At the tip of a telescopic boom hangs an operator's platform, which a cylinder keeps level. Two equal plates, one on each side of the boom, carry the platform's pivot. 160 plates a year.

Positions are from the pivot's axis, in mm, with the boom's axis through it.

- Inner boom: 100 wide and 180 high. It starts 90 behind the pivot. Its side webs meet the flanges 70 above and below the axis, in dressed welds.
- Pivot: a steel tube of 100 outside and 65 inside diameter, which crosses both plates.
- Telescope cylinder's pin: 40 in diameter, 145 behind.
- Levelling cylinder's pin: 40 in diameter, 171 ahead and 103 below. The cylinder pulls downward and puts up to 25 kN m about the pivot into each plate.
- With the boom drawn in, the outer boom's mouth is 210 behind the pivot.

Three pins and the boom's end have to be tied together in one plane, so a single profile does it: 20 mm S355, laser-cut.

The tail laps the boom by 110 mm. It is 160 mm high and reaches across the dressed welds onto both flanges, with 10 mm of each left for a fillet weld. It ends 200 mm behind the pivot, 10 mm short of the outer boom's mouth.

Ahead of the pivot the plate drops to a nose for the levelling cylinder. At the pivot the plate is about 184 mm deep. With the tube welded in, the section there has about 101 cm³, so 25 kN m gives some 250 MPa.

The moment does not fall off between the pivot and the boom, and there the two plates carry it alone. That sets the tail's height. Kept between the flange welds, the plate would be 140 mm deep where the boom starts and have 65 cm³, so 25 kN m would give some 380 MPa. 20 mm S355 yields at 345 MPa. At 160 mm deep the plate has 85 cm³ and sees 293 MPa.

The tube's hole is 100.4 mm, for an easy fit before welding, and has at least 33 mm of plate round it. The two 40 mm pin holes are drilled in line through both plates after welding.

CAD program (build123d, mm):

```python
"""Tip plate."""

from build123d import *

RAM_PIN = 40
BOSS_OD = 100
EDGE_BREAK, HAND_OPENING = 0.4, 80  # chamfer on the cut edges that a hand meets, and the smallest round hole that gets it
WELD_GAP = 0.4  # play of a tube in the plate that it is welded into
TIP_T = 20
TIP_PIN = 145
TIP_NOSE = (-171, -103)
TIP_PLATE_OUTLINE = [(200, 80), (200, -80), (70, -80), (TIP_NOSE[0] - 30, TIP_NOSE[1] - 55, 43), (TIP_NOSE[0] - 55, TIP_NOSE[1] + 15, 43), (-30, 85, 70), (70, 80)]


def outline(corners, mode=Mode.ADD):
    """A polygon in the open sketch; a corner (x, y, r) is rounded."""
    face = Face(Wire.make_polygon([c[:2] for c in corners]))
    for x, y, r in (c for c in corners if len(c) == 3):
        face = face.fillet_2d(r, [face.vertices().sort_by_distance((x, y, 0))[0]])
    add(face, mode=mode)


def holes(d, *centres):
    with Locations(*centres):
        Circle(d / 2, mode=Mode.SUBTRACT)


def openings(face, least):
    """A plate's windows, slots and hand holes, without its bolt and pin holes."""
    return [wire for wire in face.inner_wires() if len(wire.edges()) > 1 or 2 * wire.edges()[0].radius >= least]


def break_edges(part, least=HAND_OPENING):
    """Chamfers the outline and the openings on both faces of a plate, or on both ends of a section."""
    faces = part.faces().filter_by(Plane.XY)
    chamfer([edge for face in faces for wire in (face.outer_wire(), *openings(face, least)) for edge in wire.edges()], EDGE_BREAK)


# Carries the platform's pivot; the levelling cylinder pulls on its nose
with BuildPart() as part:
    with BuildSketch():
        outline(TIP_PLATE_OUTLINE)
        holes(BOSS_OD + WELD_GAP, (0, 0))
        holes(RAM_PIN, (TIP_PIN, 0), TIP_NOSE)
    extrude(amount=TIP_T / 2, both=True)
    break_edges(part)

result = part.part
```
